Needed: the driver's cab of a toy excavator, 100,000 a year. It stands beside the boom on the slewing platform, looks the way the boom reaches (−x), and is held by one screw from above, which a child can undo.

Datum is the slewing axis (x to the rear, y towards the boom) and the platform's underside. The platform's top is at 2.2 mm and measures 44 mm across x, reaching y = −26. A post at x = 6, y = −11 ends at 31.2 mm, where it is 9.4 mm across. Its thread starts 1.2 mm down and ends at 22 mm. The screw is 14 mm long, with a 6 mm thread of 2 mm pitch and a head 12.5 mm across and 5 high. Two ribs, at x = −14 and 15, run from y = −22.7 to 0.1 and up to 4.7 mm.

A cheek for the boom stands at y = 2.7. When the excavator is part of a robot, walls stand at x = ±24.5 mm and tyres hang from 46 mm up. The platform still has to slew about 10° there. A child may pull the cab with 67 N.

The room between the robot's walls limits the plan to 40 by 26.4 mm with 5 mm corners. One side stays 0.8 mm clear of the boom's cheek, and the roof ends near 39 mm, below the tyres.

The screw sits in a 13.4 mm well, so its head ends about level with the roof. The well's floor is 1.8 mm thick and rests on the post. A 67 N pull shears it at 67 / (π × 12.5 × 1.8) = 0.9 MPa. The screw engages about four turns.

A single screw would let the cab twist, so its two side walls fit over the ends of the platform's two ribs with 0.2 mm of play.

The cab is an ABS shell with side walls of about 1.6 mm, open below. The sloping windscreen, the brow and its four lamps all draw upwards. A plain two-plate injection mould therefore makes it, with the open side on the core.

The roof and the brow are as thin as the side walls, against sink marks. Under a flat ceiling at 35.6 mm the sloping roof would grow to 3.2 mm at the rear, twice the side walls; a solid brow would be about as thick, and with sharp inner edges the windscreen's rounded side edges would thin to 1.0 mm. So the ceiling slopes with the roof, 1.6 mm below it, and the inner edges behind the 3 mm outer rounds have a 1.4 mm radius. The brow is hollowed from inside to 1.6 mm, and its hollow opens downwards, so the core still draws. The four lamps stay solid, as they are only 2.8 mm across; a sink opposite them would lie inside, out of sight.

The well's tube starts at 37 mm. Across its 16 mm the ceiling rises from 35.6 to 36.9 mm and the roof's top from 37.2 to 38.5 mm, so the tube meets the roof all round and doesn't stand out above it.

CAD program (CadQuery, mm):

```python
"""Excavator cab."""

import math
import cadquery as cq

WALL = 1.5
THIN = 1.3
DRAFT, BORE_DRAFT = 1.0, 0.8
CLEAR_D = 6.5
WELL_D = 13.4
PLATFORM_H = 2.2
CABIN_SCREW, CABIN_TOP = (6, -11), 39.0


def block(plan, start, end, draft=DRAFT, inset=0.0):
    """The rounded rectangle (x0, x1, y0, y1, radius) at start, drawn to end with draft."""
    x0, x1, y0, y1, radius = plan

    def outline(level, inset):
        return (
            cq.Sketch()
            .rect(x1 - x0 - 2 * inset, y1 - y0 - 2 * inset)
            .vertices()
            .fillet(max(radius - inset, 0.2))
            .moved(cq.Location(cq.Vector((x0 + x1) / 2, (y0 + y1) / 2, level)))
        )

    taper = (end - start) * math.tan(math.radians(draft))
    return (
        cq.Workplane("XY")
        .placeSketch(outline(start, inset), outline(end, inset + taper))
        .loft(ruled=True)
    )


def rod(centre, diameter, start, end, draft):
    """A round from start down to end, with draft."""
    radius, length = diameter / 2, start - end
    tip = radius - length * math.tan(math.radians(draft))
    return cq.Workplane(
        obj=cq.Solid.makeCone(radius, tip, length, cq.Vector(*centre, start), cq.Vector(0, 0, -1))
    )


CABIN_PLAN = (-19.5, 20.5, -24.5, 1.9, 5)
CABIN_SIDE = [(-22, PLATFORM_H - 5), (-20.5, 10), (-9.5, CABIN_TOP - 2.5), (25, CABIN_TOP + 0.5), (25, PLATFORM_H - 5)]


def shell(inset):
    """The cab's outside or, drawn in by inset, its room; their upper edges are rounded about the same centres."""
    side = cq.Workplane("XZ").polyline(CABIN_SIDE).close()
    if inset:
        side = side.offset2D(-inset)
    side = (
        side.extrude(40, both=True)
        .edges(cq.selectors.NearestToPointSelector((-9.5, 0, CABIN_TOP - 2.5)))
        .fillet(7 - inset)
    )
    return (
        block(CABIN_PLAN, PLATFORM_H, CABIN_TOP + 2, inset=inset)
        .intersect(side)
        .edges()
        .filter(lambda e: min(v.Z for v in e.Vertices()) > 9)
        .fillet(3 - inset)
    )


skin = WALL + 0.1
y = (CABIN_PLAN[2] + CABIN_PLAN[3]) / 2

# the brow, with its lamps
brow = (-13.4, -8, y - 9.5, y + 9.5, 1.5)
hood = block(brow, CABIN_TOP - 13, CABIN_TOP - 6.5, draft=3).faces(">Z").edges().fillet(0.6)
lamps = (
    cq.Workplane("XY", origin=(-11.4, y, CABIN_TOP - 7))
    .rarray(1, 4.2, 1, 4)
    .circle(2.8 / 2)
    .extrude(2.2, taper=3)
    .faces(">Z")
    .edges()
    .fillet(1.1)
)
cab = shell(0).union(hood).union(lamps)

# the room, and the brow's hollow, open downwards
cab = cab.cut(shell(skin)).cut(block(brow, CABIN_TOP - 13, CABIN_TOP - 6.5 - skin, draft=3, inset=skin))

# starts within the sloping roof all round
cab = cab.union(rod(CABIN_SCREW, WELL_D + 2 * THIN, CABIN_TOP - 2, CABIN_TOP - 7.8, BORE_DRAFT))
cab = cab.cut(rod(CABIN_SCREW, WELL_D, CABIN_TOP + 1, CABIN_TOP - 6, DRAFT))
cab = cab.cut(
    cq.Workplane("XY", origin=(*CABIN_SCREW, CABIN_TOP - 8)).circle(CLEAR_D / 2).extrude(2)
)

result = cab
```
